Cover a small gear motor that hangs shaft-up beside a camera column, and protect it from drips and knocks indoors. Distances run down from the motor's mounting face, on its axis. The motor is 36 mm in diameter and 64 mm long. Its bracket has a recess of 42.1 mm diameter from 5 to 11 mm down, with an M3 set screw at the side. A sealing cable plug, 7 mm in diameter, enters the motor's side 60 mm down, and is pushed in after the cover is on. Two flanges beside the motor leave a radius of 22 mm free, and a collar passes 84 mm down when the column is lowered. The cover carries only its own weight; production is 100 a year.

The flanges allow 44 mm across and the recess asks for 42, so the can is 42 mm outside and passes them with 1 mm to spare. A 2 mm wall leaves a 38 mm bore, 1 mm clear of the motor all round.

It is turned from 6061 bar with its floor in one piece. A tube with a glued bottom would add a joint that could leak.

The can is 68 mm long. Its open end goes 6 mm into the bracket, where the set screw holds it. Its 2 mm floor then ends 73 mm below the motor's face: it lies 7 mm under the motor, and 11 mm above the collar at its lowest.

One 7 mm hole in the side, 13 mm above the can's underside, lines up with the motor's socket. The plug's soft body fills it, so no separate grommet is needed. The lower rim has a 1 mm chamfer.

The part in build123d (millimetres):

```python
"""Pan motor can. z = 0 is its underside, 73 mm below the motor's mounting face, and z runs up toward that face."""

import math
from build123d import *

LEAD_IN = 0.5
MOTOR_GEARS, MOTOR_BODY, MOTOR_BRAKE, MOTOR_DRIVER = 39, (32, 17), (26, 14), 8  # gearhead, flat motor, a brake that this motor doesn't have, and the driver's cap
MOTOR_SOCKETS = [MOTOR_GEARS + MOTOR_BODY[1] + brake + MOTOR_DRIVER / 2 for brake in (0, MOTOR_BRAKE[1])]
MOTOR_PLUG = (7, 9.5, 5, 5)
BRACKET_T = 16
BRACKET_WEB = 5
CAN_D, CAN_LS, CAN_WALL, CAN_SEAT = 42, (68, 76), 2, 6
CENTRED_DOWN = (Align.CENTER, Align.CENTER, Align.MAX)
Z = Vector(0, 0, 1)


def facing(point, way, across=None):
    """A place whose z axis points along way."""
    return Location(Plane(origin=point, x_dir=across, z_dir=way))


def polar(radius, angle, z=0):
    return Vector(radius * math.cos(math.radians(angle)), radius * math.sin(math.radians(angle)), z)


def radial(d, z, *angles):
    """Places on a round face, pointing outward."""
    return [facing(polar(d / 2, a, z), polar(1, a), Z) for a in angles]


def half_section(*corners):
    """Sketch of a turned piece: (diameter, z) or (diameter, z, chamfer) round its half section."""
    points = []
    for k, (d, z, *edge) in enumerate(corners):
        here = Vector(d / 2, z)
        beside = [Vector(c[0] / 2, c[1]) for c in (corners[k - 1], corners[(k + 1) % len(corners)])]
        points += [here + (p - here).normalized() * edge[0] for p in beside] if edge else [here]
    with BuildSketch(Plane.XZ) as section:
        Polygon(*points, align=None)
    return section.sketch


def drilled(d, depth):
    Cylinder(d / 2, depth, align=CENTRED_DOWN, mode=Mode.SUBTRACT)


length = CAN_LS[0]
socket = MOTOR_SOCKETS[0]

bore, face = CAN_D - 2 * CAN_WALL, length - CAN_SEAT + BRACKET_T - BRACKET_WEB
with BuildPart() as can:
    revolve(half_section((0, 0), (CAN_D, 0, 1), (CAN_D, length, LEAD_IN), (bore, length), (bore, CAN_WALL), (0, CAN_WALL)), Axis.Z)
    with Locations(*radial(CAN_D, face - socket, 180)):  # the motor's plug goes in through it, once the can is on
        drilled(MOTOR_PLUG[0], 2 * CAN_WALL)

result = can.part
```
